- Guides a sprung index pin that locks a bar's angle. Two per frame, 2,000 a year.
- The bar joins both pins, so one must stay withdrawn while the user frees the other.
- Datum: the face of the index disc. The barrel is welded through a 35 mm square tube whose walls are 12 and 47 mm from it.
- The pin is 11.8 mm thick, from its tip 9 mm past the disc's face to a shoulder 19 mm outside. A 7 mm stem follows.
- The spring is 10 mm outside and 28 mm long as fitted, behind the shoulder.
- A 3 mm cross pin sits in the stem 51.5 mm from the disc and sticks out 9 mm from the axis on one side.
- A pull knob rests on the barrel's outer end, 62 mm from the disc.
- Side load at the disc: 1,720 N. Indoors.

The barrel guides the pin, houses the spring and gives the cross pin a rest. It is turned from S235, which welds well, to 19.8 mm diameter and 60 mm length, starting 2 mm off the disc. The side load bends it at about 38 MPa where it enters the tube.

It is drilled in steps: 12 mm for the pin, 10.5 mm for the spring, 7.5 mm for the stem. The first step lies 29.5 mm in and stops the shoulder after 12.5 mm of pull.

A 4 mm slot, milled 12.5 mm deep from the outer end, guides the cross pin. At full pull the cross pin clears the end face. A quarter turn drops it into a groove 1 mm deep, which holds the tip level with the barrel's mouth, clear of the disc. The slot stays in the 15 mm that stand beyond the square tube, away from the weld.

The model, in OpenSCAD:

```openscad
// Short barrel. Origin at its mouth, 2 mm off the index disc's face; z runs toward the knob.

$fn = 96;

LOOSE = 0.5;
SLIP = 0.2;
CATCH_D = 22;
PIN_SPRING_OUTER = 10;
PIN_SPRING_FITTED_LENGTH = 28;

// a sprung plunger, and the barrel that it reaches out of
BAR_PIN_BORE = 12;
BAR_PIN_STEM = 7;
BAR_PIN_LENGTH = 60;
BAR_PIN_FLOOR = 15;
BAR_PIN_TRAVEL = 12.5;

BARREL_D = 20;

// slot and groove for the cross pin that holds a plunger out
REST_W = 4;
REST_DEPTH = 1;

eps = 0.01;

// Revolves a half section about z; corners are [diameter, z].
module turn(corners) {
    rotate_extrude()
        polygon([for (c = corners) [c[0] / 2, c[1]]]);
}

shoulder = BAR_PIN_LENGTH - BAR_PIN_FLOOR - PIN_SPRING_FITTED_LENGTH;

// Corners of a barrel's inside, from the knob's end to the mouth; the step ends the plunger's travel.
function bore() =
    let (
        step = shoulder + BAR_PIN_TRAVEL,
        floor_z = BAR_PIN_LENGTH - BAR_PIN_FLOOR,
        hole = BAR_PIN_STEM + LOOSE,
        room = PIN_SPRING_OUTER + LOOSE
    )
    [
        [hole, BAR_PIN_LENGTH],
        [hole, floor_z],
        [room, floor_z],
        [room, step],
        [BAR_PIN_BORE, step],
        [BAR_PIN_BORE, 0]
    ];

module barrel(d) {
    turn(concat([[d - SLIP, 0], [d - SLIP, BAR_PIN_LENGTH]], bore()));
}

// A slot guides the cross pin; pulled out and turned a quarter, the pin lies in the groove and holds the plunger out.
module rest() {
    difference() {
        children();

        // slot
        translate([0, -REST_W / 2, BAR_PIN_LENGTH - BAR_PIN_TRAVEL])
            cube([CATCH_D, REST_W, BAR_PIN_TRAVEL + eps]);

        // groove
        translate([-REST_W / 2, -CATCH_D / 2, BAR_PIN_LENGTH - REST_DEPTH])
            cube([REST_W, CATCH_D, REST_DEPTH + eps]);
    }
}

rest() barrel(BARREL_D);
```
